Eighteen slots in each motor's stator, 27,000 a year, need insulation between the 0.5 mm enamelled wires and the punched steel, at 84 V. Measured from the stator's axis, a slot starts at 17.8 mm, 3.0 mm wide, and widens between its teeth to a round root of 2.5 mm radius that ends at 26.3 mm; the stack is 91 mm long, and a wedge 2.6 mm wide closes the slot from 17.8 to 18.4 mm. The wires bend sharply over the stack's ends, everything is varnished afterwards, and the winding is held to about 130 °C, with current falling to zero by 150 °C.

The insulation must follow the slot and take as little copper room as it can. A U of PET sheet 0.2 mm thick does this. It is cut on a steel-rule die and folded hot over a form, which suits 27,000 a year without a hard tool.

The legs start at 18.1 mm, so they reach 0.3 mm past the back of the wedge. No wire can slip between wedge and liner to the tooth. Between the legs 2.7 mm remain there, enough for the 2.6 mm wedge.

The length is 94 mm. The 1.5 mm that stand out at each end keep the wires off the stack's punched edges where they bend away.

PET's limit is about 130 °C. Normal running respects that, but long overloads between 130 and 150 °C will age it; that is the price of this sheet.

The part in build123d (millimetres):

```python
"""Slot liner."""

import math
from build123d import *

SLOTS = 18
SHEET, SHEETS = 0.35, 260  # stacked to height under the press, within one sheet; the varnish is not drawn
STACK = SHEET * SHEETS
TOOTH = 3.2
SLOT_ROOT = 26.3
LINER_T, LINER_FROM, LINER_CUFF = 0.2, 18.1, 1.5
LINER_L = STACK + 2 * LINER_CUFF


def polar(r, angle, z=0):
    return Vector(r * math.cos(math.radians(angle)), r * math.sin(math.radians(angle)), z)


FLANK = 180 / SLOTS
ROOT_CENTRE = (SLOT_ROOT + TOOTH / 2) / (1 + math.sin(math.radians(FLANK)))
ROOT_R = SLOT_ROOT - ROOT_CENTRE


def slot_half(x, inset=0.0):
    """Half the width of the slot on +x, between parallel teeth."""
    return x * math.tan(math.radians(FLANK)) - (TOOTH / 2 + inset) / math.cos(math.radians(FLANK))


def slot_room(start, inset):
    """The slot on +x from radius start outward, less inset at its flanks and root."""
    left, apex, right = (Vector(ROOT_CENTRE, 0) + polar(ROOT_R - inset, side * (90 + FLANK)) for side in (-1, 0, 1))
    with BuildSketch() as room:
        with BuildLine():
            Polyline(right, (start, slot_half(start, inset)), (start, -slot_half(start, inset)), left)
            ThreePointArc(left, apex, right)
        make_face()
    return room.sketch


with BuildPart() as liner:
    with BuildSketch():
        add(slot_room(LINER_FROM, 0))
        add(slot_room(LINER_FROM - 1, LINER_T), mode=Mode.SUBTRACT)
    extrude(amount=LINER_L)

result = liner.part
```
